Roof and sloping operator panel of a control cabinet, IP54, 100 a year. Datum: middle of the slope's front edge; x across, s up the slope, y level to the rear.
- Side walls, 360 mm apart outside, rise at 45° to y = 287, then run level to a seam at y = 730.5. The cabinet's front corners are chamfered 26 mm.
- A 7.94 mm aluminium front panel, 350 x 330 mm, covers the slope, centred at s = 217.
- A 3 kg computer passes through from behind: case 329 x 256 mm, centred at s = 235. Its twelve M3 screws stand at x = ±168.5, s = 235 ± 40 and ± 120, and at x = ±78, s = 235 ± 135.
- Six more M3: s = 62, x = ±26, ±78, ±130.
- Five controls at s = 80, 52 mm apart, with 40 mm nut recesses in the panel.
- Level part: 22 mm devices at (±132, 460) and (±140, 365); M4 screws at (±125, 670), in line with those of the lid behind the seam.

Slope and roof are one 1.21 mm DC01 sheet with a single 45° bend, so no seam lies above the electronics where water would stand. It is laser cut flat, bent, and welded along the side walls, the chamfers and the front wall. The two front corners are clipped to follow the chamfers.

The computer's opening is 331 x 258 mm, 1 mm clear all round. The controls get 41 mm holes, so their nuts tighten on the aluminium panel and not on thin sheet. All M3 holes are 3.4 mm clearance and the threads are in the panel.

The weak place is beside the screen: only 14.5 mm of sheet remains on each side, and the screw holes come within 1.3 mm of the opening. That is acceptable because the 7.94 mm panel is screwed hard against it and carries the computer. The sheet there only has to be clamped.

The level part has 22.5 mm holes for the devices, and 5.4 mm holes for M4 clinch nuts, since 1.21 mm can't hold a thread.

CAD program (CadQuery, mm):

```python
"""Console top, drawn where it stands in the cabinet: the brief's datum is at x = 0, y = 20, z = 898."""

import math
import cadquery as cq

CLEAR = {3: 3.4, 4: 4.5, 5: 5.5, 6: 6.6, 8: 9.0, 10: 11.0, 12: 13.5, 16: 17.5}
SHEET, SHEET_R = 1.21, 1.5
HALF = 180
FRONT_Y = 20
SEAMS_Y = (751, 987)
CORNER = 26
TOP_Z, SLOPE_Z, SLOPE = 1185, 898, 45
KNEE_Y = FRONT_Y + TOP_Z - SLOPE_Z
SEAM_GAP = 0.5
LID_SCREW_X = 125
TOP_SCREWS_Y = (690, 1090)  # in line with the lid's screws: the first row is in this part, the second in the cabinet's rear roof
SCREEN_S = 235
CONTROLS_S = 80
CONTROLS_X = (-104, -52, 0, 52, 104)
CONTROL_RECESS = (40, 3)
SCREEN_CASE = (329, 256)
SCREEN_POCKET = [side + 2 for side in SCREEN_CASE]
POCKET_R = 4
SCREEN_SCREWS = [(side * 168.5, SCREEN_S + s) for side in (-1, 1) for s in (-120, -40, 40, 120)] + [(x, SCREEN_S + side * 135) for side in (-1, 1) for x in (-78, 78)]
FASCIA_SCREWS = [(side * x, 62) for side in (-1, 1) for x in (26, 78, 130)]  # below the controls
LAMPS_AT, PALLET_BUTTONS_AT = (132, 480), (140, 385)

ANGLE = math.radians(SLOPE)
SLOPE_AT = cq.Plane(
    origin=(0, FRONT_Y, SLOPE_Z),
    xDir=(1, 0, 0),
    normal=(0, -math.sin(ANGLE), math.cos(ANGLE)),
)  # x across, y up the slope, z out of it


def slope_holes(places, d):
    """Cutters for holes through the slope."""
    return cq.Workplane(SLOPE_AT).pushPoints(places).circle(d / 2).extrude(2 * SHEET, both=True)


CLINCH_HOLE = 5.4

# bent sheet: the outer face, then back along the inner face
inner_knee = (KNEE_Y + SHEET * math.tan(ANGLE / 2), TOP_Z - SHEET)
top = (
    cq.Workplane("YZ")
    .polyline([
        (SEAMS_Y[0] - SEAM_GAP, TOP_Z),
        (KNEE_Y, TOP_Z),
        (FRONT_Y, SLOPE_Z),
        (FRONT_Y + SHEET * math.sin(ANGLE), SLOPE_Z - SHEET * math.cos(ANGLE)),
        inner_knee,
        (SEAMS_Y[0] - SEAM_GAP, TOP_Z - SHEET),
    ])
    .close()
    .extrude(HALF, both=True)
)
top = top.edges(cq.selectors.NearestToPointSelector((0, KNEE_Y, TOP_Z))).fillet(SHEET_R + SHEET)
top = top.edges(cq.selectors.NearestToPointSelector((0, *inner_knee))).fillet(SHEET_R)

# front corners
for side in (-1, 1):
    top = top.cut(
        cq.Workplane(SLOPE_AT)
        .polyline([(side * (HALF - CORNER), 0), (side * HALF, 0), (side * HALF, CORNER / math.cos(ANGLE))])
        .close()
        .extrude(2 * SHEET, both=True)
    )

# screen, controls and their screws
pocket = cq.Sketch().push([(0, SCREEN_S)]).rect(*SCREEN_POCKET).reset().vertices().fillet(POCKET_R)
top = top.cut(cq.Workplane(SLOPE_AT).placeSketch(pocket).extrude(2 * SHEET, both=True))
top = top.cut(slope_holes([(x, CONTROLS_S) for x in CONTROLS_X], CONTROL_RECESS[0] + 1))
top = top.cut(slope_holes(SCREEN_SCREWS + FASCIA_SCREWS, CLEAR[3]))

# lid screws, lamps and pallet buttons
result = (
    top.copyWorkplane(cq.Workplane("XY", origin=(0, 0, TOP_Z)))
    .pushPoints([(side * LID_SCREW_X, TOP_SCREWS_Y[0]) for side in (-1, 1)])
    .circle(CLINCH_HOLE / 2)
    .cutBlind(-SHEET)
    .copyWorkplane(cq.Workplane("XY", origin=(0, 0, TOP_Z)))
    .pushPoints([(side * x, y) for x, y in (LAMPS_AT, PALLET_BUTTONS_AT) for side in (-1, 1)])
    .circle(22.5 / 2)
    .cutBlind(-SHEET)
)
```
